Body of a hand stamp, 12,000 a year. Datum: desk level, centre of the stamp, front is −y.

- Inside width 72 mm. Yoke legs slide outside, 77 mm apart.
- A 4 mm cross axle travels from z 51.5 to 11, plumb at both ends, passing 6.9 mm forward at z 31.5. There each side holds a guide pin (2.5 mm tenon, y 0), flush outside.
- Two 4 mm rods, 3 mm at their right ends, tie the feet at y ±22, z 4.5.
- A post stands on top by a 9 mm tenon, with a 12.5 × 0.8 mm tail beneath, and brings 4.8 N·m.
- An ink tray, 71.4 × 38.7 × 5.1 mm, slides in from the rear under the top; its 3.4 mm click point sits at y 22.5.
- On the right a lock lever pivots on a 2.5 mm tenon at y 16, z 58.5, and needs a stop at y 23.2, z 51.5 to 55.5.

Water-based ink gets on it.

The two sides must agree on the axle's path, so the frame is one piece of 1.5 mm S355 strip, pierced and folded in a progressive die, then nickel-plated against the ink.

The 4.2 mm slots run straight, bow forward on 28° ramps and return to centre. The end plates narrow at the waist but keep about 6 mm of steel in front of the bow, and spread to 53 mm at the feet.

The pin holes are countersunk outside, so the yoke can pass. A 1 mm raised boss carries the post; its hollow takes the 0.8 mm tail, which would otherwise foul the tray.

Four strips of the end plates, sheared and pushed in 1.6 mm, are the tray's ledges. The front flange stops the tray, and a rear tab has the hole for its click point. That hole is pierced round, 3.4 mm through tab and top alike: the top sheet runs to y 21, so a hole in the tab alone would lose its front 0.2 mm and be 3.2 mm from front to back, too short for the 3.4 mm point. Another tab, bent out from the right plate's rear edge, stops the lever. Reliefs end the front bend cleanly.

CAD program (FreeCAD, mm):

```python
"""Frame."""

import math

import FreeCAD as App
import Part
from FreeCAD import Vector

AXLE_Z = 51.5
AXLE_D = 4
FACE = 12  # axle to rubber face
SPARE_DOWN, SPARE_UP = 1, 1.5  # slot left beyond paper and pad
PLAY = 0.2  # of pins in punched holes and slots
RIVET_PLAY = 0.1
SLOT_W = AXLE_D + PLAY
SLOT_ENDS = (FACE - SPARE_DOWN + PLAY / 2, AXLE_Z + SPARE_UP)
FRAME_T, FRAME_R, FRAME_H = 1.5, 1.2, 69.5
INNER_X, TOP_Y, FLANGE_Z = 36, 21, 61
OUTER_X, UNDER_Z = INNER_X + FRAME_T, FRAME_H - FRAME_T
BEND_X, BEND_Y, BEND_Z = INNER_X - FRAME_R, TOP_Y - FRAME_T - FRAME_R, UNDER_Z - FRAME_R  # where the bends begin
RELIEF, CORNER_R = 1.5, 1
SHOULDER_Z, WAIST_Y, WAIST_Z, ANKLE_Y, ANKLE_Z, ARCH_Z = 47, 14, 31, 18, 12, 4.5  # end plate's outline
ROD_D = 4
ROD_Y = 22
ROD_Z = 4.5
ROD_TENON = 3
BOSS_D, BOSS_H = 19, 1
LEDGE_Y, LEDGE_L, LEDGE_W, LEDGE_H = 8, 10, 2.5, 1.6  # bridges whose cut upper edges carry the tray
CATCH_W, CATCH_END, CATCH_Y, CATCH_D = 11, 27, 22.5, 3.4  # tab behind the guide tube, and its hole for the tray's tongue
STOP_Y, STOP_Z, STOP_W = 23.2, 51.5, 4  # tab that stops the lock lever both ways
FOOT_TENON = 9
YOKE_X = 40.5
PIN_Z = 31.5
TENON_D = 2.5
SINK_D = 4.4
BOW, BOW_RAMP, BOW_R = 8, 15, 8
TRAY_H = 5.1
TRAY_ABOVE, TRAY_BELOW = 0.1, 0.2  # play under the frame's top and over the ledges, with the stamp at rest
TRAY_Z = UNDER_Z - TRAY_ABOVE - TRAY_H  # its rim
LEDGE_Z = TRAY_Z - TRAY_BELOW - LEDGE_W / 2
LOCK_Y = 16
LOCK_Z = 58.5


def rounded_wire(corners, closed):
    """A wire along the corners; a corner (x, y, r) is rounded to r."""
    points = [Vector(c[0], c[1], 0) for c in corners]
    turns = []
    for i, corner in enumerate(corners):
        point = points[i]
        if len(corner) == 2:
            turns.append([point])
            continue
        r = corner[2]
        back = (points[i - 1] - point).normalize()
        ahead = (points[(i + 1) % len(points)] - point).normalize()
        half = back.getAngle(ahead) / 2
        start = point + back * (r / math.tan(half))
        middle = point + (back + ahead).normalize() * (r / math.sin(half) - r)
        end = point + ahead * (r / math.tan(half))
        turns.append([start, middle, end])
    edges = []
    for i, turn in enumerate(turns):
        if len(turn) == 3:
            edges.append(Part.Arc(*turn).toShape())
        if closed or i + 1 < len(turns):
            start, end = turn[-1], turns[(i + 1) % len(turns)][0]
            if start.distanceToPoint(end) > 1e-6:  # an arc may end right at the next corner
                edges.append(Part.LineSegment(start, end).toShape())
    return Part.Wire(edges)


def rounded(*corners):
    """A polygon; a corner (x, y, r) is rounded to r."""
    return Part.Face(rounded_wire(corners, True))


def mirrored(corners):
    """The same corners on the other side of x = 0, in the order that closes the outline."""
    return [(-x, *rest) for x, *rest in reversed(corners)]


def channel(half, top, bottom, t, r):
    """Section of a sheet that is folded down at both sides."""
    side = [(half - t, top - t, r), (half - t, bottom), (half, bottom), (half, top, r + t)]
    return rounded(*side, *mirrored(side))


def end_plate():
    """Outline of an end plate, in y and z, up to the frame's top."""
    toe, front = ROD_Y + ROD_Z, TOP_Y - FRAME_T - PLAY
    leg = [(WAIST_Y, WAIST_Z, 30), (ANKLE_Y, ANKLE_Z, 6), (toe, 7, 4), (toe, 0, 4), (ANKLE_Y, 0, 4), (WAIST_Y, ARCH_Z, 5)]
    return rounded((TOP_Y, FRAME_H), (TOP_Y, SHOULDER_Z, 12), *leg, *mirrored(leg), (-front, SHOULDER_Z, 12),
                   (-front, BEND_Z - RELIEF, CORNER_R), (RELIEF - BEND_Y, BEND_Z - RELIEF, CORNER_R), (RELIEF - BEND_Y, FRAME_H))


def axle_slot():
    """Slot in an end plate: straight, bowed forward round the guide pin, and straight again."""
    path = rounded_wire([
        (0, SLOT_ENDS[1]),
        (0, PIN_Z + BOW_RAMP, BOW_R),
        (-BOW, PIN_Z, BOW_R),
        (0, PIN_Z - BOW_RAMP, BOW_R),
        (0, SLOT_ENDS[0]),
    ], False)
    return Part.Face(path.makeOffset2D(SLOT_W / 2).Wires[0])


def catch_tab():
    """Plan of the tab on the rear edge of the frame's top."""
    side = [(CATCH_W, 0), (CATCH_W, TOP_Y), (CATCH_W / 2, TOP_Y, CORNER_R), (CATCH_W / 2, CATCH_END, CORNER_R)]
    return rounded(*side, *mirrored(side))


def ledges(x):
    """Four strips whose long sides lie at x and -x."""
    strips = []
    for y in (-LEDGE_Y, LEDGE_Y):
        side = [
            (x, y - LEDGE_L / 2),
            (x, y + LEDGE_L / 2),
            (x - LEDGE_H, y + LEDGE_L / 2 - LEDGE_H),
            (x - LEDGE_H, y - LEDGE_L / 2 + LEDGE_H),
        ]
        for plan in (side, mirrored(side)):
            strip = rounded(*plan).extrude(Vector(0, 0, LEDGE_W))
            strips.append(strip.translated(Vector(0, 0, LEDGE_Z - LEDGE_W / 2)))
    return strips


def across(face):
    """A face drawn in y and z, extruded over the frame's whole width."""
    solid = face.extrude(Vector(0, 0, 2 * OUTER_X))
    return solid.rotated(Vector(0, 0, 0), Vector(1, 1, 1), 120).translated(Vector(-OUTER_X, 0, 0))


frame = (
    channel(OUTER_X, FRAME_H, 0, FRAME_T, FRAME_R)
    .extrude(Vector(0, 0, 2 * (ROD_Y + ROD_Z)))
    .rotated(Vector(0, 0, 0), Vector(1, 0, 0), 90)
    .translated(Vector(0, ROD_Y + ROD_Z, 0))
)
frame = frame.common(across(end_plate())).cut(across(axle_slot()))
for side in (-1, 1):
    outside, inward = Vector(side * OUTER_X, 0, PIN_Z), Vector(-side, 0, 0)
    frame = frame.cut(Part.makeCylinder((TENON_D + RIVET_PLAY) / 2, FRAME_T, outside, inward))
    frame = frame.cut(Part.makeCone(SINK_D / 2, 0, SINK_D / 2, outside, inward))

# Front flange, on a neck between two bend reliefs
flange = across(rounded(
    (-TOP_Y, FLANGE_Z),
    (-TOP_Y, FRAME_H, FRAME_R + FRAME_T),
    (-BEND_Y, FRAME_H),
    (-BEND_Y, UNDER_Z),
    (FRAME_T - TOP_Y, UNDER_Z, FRAME_R),
    (FRAME_T - TOP_Y, FLANGE_Z),
))
lower_corners = [e for e in flange.Edges if e.CenterOfMass.z < FLANGE_Z + 0.001 and e.Length < 2 * FRAME_T]
flange = flange.makeFillet(CORNER_R, lower_corners)
neck = Part.makeBox(2 * BEND_X - RELIEF, RELIEF, FRAME_T, Vector(RELIEF / 2 - BEND_X, -BEND_Y, UNDER_Z))
for x in (RELIEF / 2 - BEND_X, BEND_X - RELIEF / 2):
    neck = neck.cut(Part.makeCylinder(RELIEF / 2, FRAME_T, Vector(x, RELIEF / 2 - BEND_Y, UNDER_Z)))
frame = frame.fuse(neck).fuse(flange)

# Catch for the tray; its hole reaches into the top sheet, so it is pierced through both
catch = catch_tab().extrude(Vector(0, 0, FRAME_T)).translated(Vector(0, 0, UNDER_Z))
frame = frame.fuse(catch).cut(Part.makeCylinder(CATCH_D / 2, FRAME_T, Vector(0, CATCH_Y, UNDER_Z)))

# Boss for the guide tube; its hollow keeps the rivet clear of the tray
boss = Part.makeCone(BOSS_D / 2 + BOSS_H, BOSS_D / 2, BOSS_H)
frame = (
    frame.fuse(boss.translated(Vector(0, 0, FRAME_H)))
    .cut(boss.translated(Vector(0, 0, UNDER_Z)))
    .cut(Part.makeCylinder((FOOT_TENON + RIVET_PLAY) / 2, 2 * FRAME_T, Vector(0, 0, UNDER_Z)))
)

# Ledges for the tray: strips of the end plates, sheared along both edges and pushed in
frame = frame.fuse(ledges(INNER_X)).cut(ledges(OUTER_X))

# Stop for the lock lever, bent out from the right end plate's rear edge
stop = (
    rounded((INNER_X, TOP_Y), (OUTER_X, TOP_Y), (OUTER_X, STOP_Y, FRAME_R), (YOKE_X, STOP_Y),
            (YOKE_X, STOP_Y + FRAME_T), (INNER_X, STOP_Y + FRAME_T, FRAME_R + FRAME_T))
    .extrude(Vector(0, 0, STOP_W))
    .translated(Vector(0, 0, STOP_Z))
)
frame = frame.fuse(stop)

# The rods enter from the left and are riveted on the right; only the right end plate carries the lock
left, right = Vector(-1, 0, 0), Vector(1, 0, 0)
for y in (-ROD_Y, ROD_Y):
    rod = Vector(0, y, ROD_Z)
    frame = frame.cut(Part.makeCylinder((ROD_D + RIVET_PLAY) / 2, OUTER_X, rod, left))
    frame = frame.cut(Part.makeCylinder((ROD_TENON + RIVET_PLAY) / 2, OUTER_X, rod, right))
frame = frame.cut(Part.makeCylinder((TENON_D + RIVET_PLAY) / 2, OUTER_X, Vector(0, LOCK_Y, LOCK_Z), right))

result = frame.removeSplitter()
Part.show(result)
```
